Small solar panels unfold on sprung hinges. Design the hinge leaf, 200 a year. Datum: the middle of the pin's axis; y along the pin, x toward the panel, z up.

Two of these leaves, one turned half round about z, form a fold that opens flat, stops there, and closes through 180°. The panel is 0.8 mm thick, its face at z = -1, its edge at x = 1.7. It is cut away up to x = 4 wherever y is below 4.2, and up to x = 5.3 from y = -1.4 down to -12.2, where the other leaf's screw heads, 1.3 mm high, dip in when closed. Closed, the two panels' faces must stay 2 mm apart. At the wing's root the panel lies on the leaf's other face, at z = 0.

Pin: 1.2 mm, with clips at y = ±6.15. Spring round it: 2.8 mm across, 6.2 long, its 2.8 mm leg pressing down along +x, 1.4 mm below the axis, with up to 7 N mm.

M1.6 screws with 3.2 mm heads hold the panel; heads must pass each other when closed. Launch puts 9 N on a hinge. Vacuum.

Since the leaf meets a turned copy of itself, its knuckles must be lopsided. They lie at y -4.4 to -3.2 and 4.5 to 6.1. The copy's fall beside them with 0.1 mm between, and 6.4 mm stays free for the spring.

The plate is 1 mm thick with its top at the axis, so closed leaves meet face to face and hold the panels 2 mm apart. The knuckles have square heels, 1.6 mm from the axis. In a fold the narrow knuckle's heel meets the other leaf's edge and stops it flat.

The spring's leg needs a floor lower than the plate. A lip reaches down through the panel's cut-out to z = -1.8, and a pocket in it leaves 0.4 mm under the leg.

Both screws sit toward one end, at y = 6.1 and 10.2, where the closed copy does not reach.

The narrow knuckle has 0.85 mm of metal round its 1.3 mm hole: 9 / (2 x 1.2 x 0.85) = 4.4 MPa. The plate works harder: with all 9 N across that knuckle, 8.3 mm from the nearest screw head's edge, its 4.4 x 1 mm section bends at 9 x 8.3 / (4.4 x 1² / 6) = 102 MPa, about a fifth of what 7075-T6 yields at. I mill it from 7075-T6, which keeps such thin walls crisp.

The part in FreeCAD (millimetres):

```python
"""Wing leaf right."""

import FreeCAD as App
import Part
from FreeCAD import Vector

BODY = 50
SKIN = 0.8
FRAME_D = BODY - SKIN
FRONT_Y = -FRAME_D / 2 - SKIN
CLEAR = {1.6: 1.8, 2: 2.2, 3: 3.4}
WING_Y = -29.8
PANEL_T = 0.8
PIN_HOLE = 1.3
PIN_L = 14.6
KNUCKLE_R, HEEL = 1.5, 1.6
KNUCKLES = [(-4.4, -3.2), (4.5, 6.1)]  # the spring lies between the two leaves' inner ones
LEAF_T, LEAF_W, LEAF_TIP, LEAF_R = 1, 6, 12.2, 1
LEAF_DEPTH = LEAF_T + PANEL_T
LIP_W, LIP_END = 3.8, 3.7
LEAF_SCREW_X, LEAF_SCREW_Y = 3.5, (6.1, 10.2)
SEAT_W, SEAT_HALF, SEAT_Z, SEAT_R = 3.2, -KNUCKLES[0][1], -1.4, 0.8  # pocket for the spring's leg
FOOT_H = FRONT_Y - WING_Y


def block(x, y, z):
    """A box between two values on each axis."""
    return Part.makeBox(x[1] - x[0], y[1] - y[0], z[1] - z[0], Vector(x[0], y[0], z[0]))


def leaf_with_knuckles(plate):
    """Adds the knuckles, whose square heels are the open stop, the pin's hole and the spring's seat."""
    knuckles = []
    for y0, y1 in KNUCKLES:
        knuckles.append(block((-HEEL, HEEL), (y0, y1), (-LEAF_DEPTH, 0)))
        knuckles.append(Part.makeCylinder(KNUCKLE_R, y1 - y0, Vector(0, y0, 0), Vector(0, 1, 0)))
    leaf = plate.multiFuse(knuckles).removeSplitter()

    seat = block((0, SEAT_W), (-SEAT_HALF, SEAT_HALF), (SEAT_Z, SEAT_Z + 2 * FOOT_H))
    upright = [e for e in seat.Edges if abs(e.BoundBox.ZLength - 2 * FOOT_H) < 0.01]
    seat = seat.makeFillet(SEAT_R, upright)
    pin_hole = Part.makeCylinder(PIN_HOLE / 2, 2 * PIN_L, Vector(0, -PIN_L, 0), Vector(0, 1, 0))
    return leaf.cut(seat).cut(pin_hole).removeSplitter()


plate = block((HEEL, LEAF_W), (KNUCKLES[0][0], LEAF_TIP), (-LEAF_T, 0))
corners = [
    e for e in plate.Edges
    if e.CenterOfMass.x > LEAF_W - 0.01 and abs(e.CenterOfMass.z + LEAF_T / 2) < 0.01
]
plate = plate.makeFillet(LEAF_R, corners)
for y in LEAF_SCREW_Y:
    plate = plate.cut(Part.makeCylinder(CLEAR[1.6] / 2, LEAF_T + 2, Vector(LEAF_SCREW_X, y, -LEAF_T - 1)))
plate = plate.fuse(block((HEEL, LIP_W), (KNUCKLES[0][0], LIP_END), (-LEAF_DEPTH, -LEAF_T)))

result = leaf_with_knuckles(plate)
Part.show(result)
```
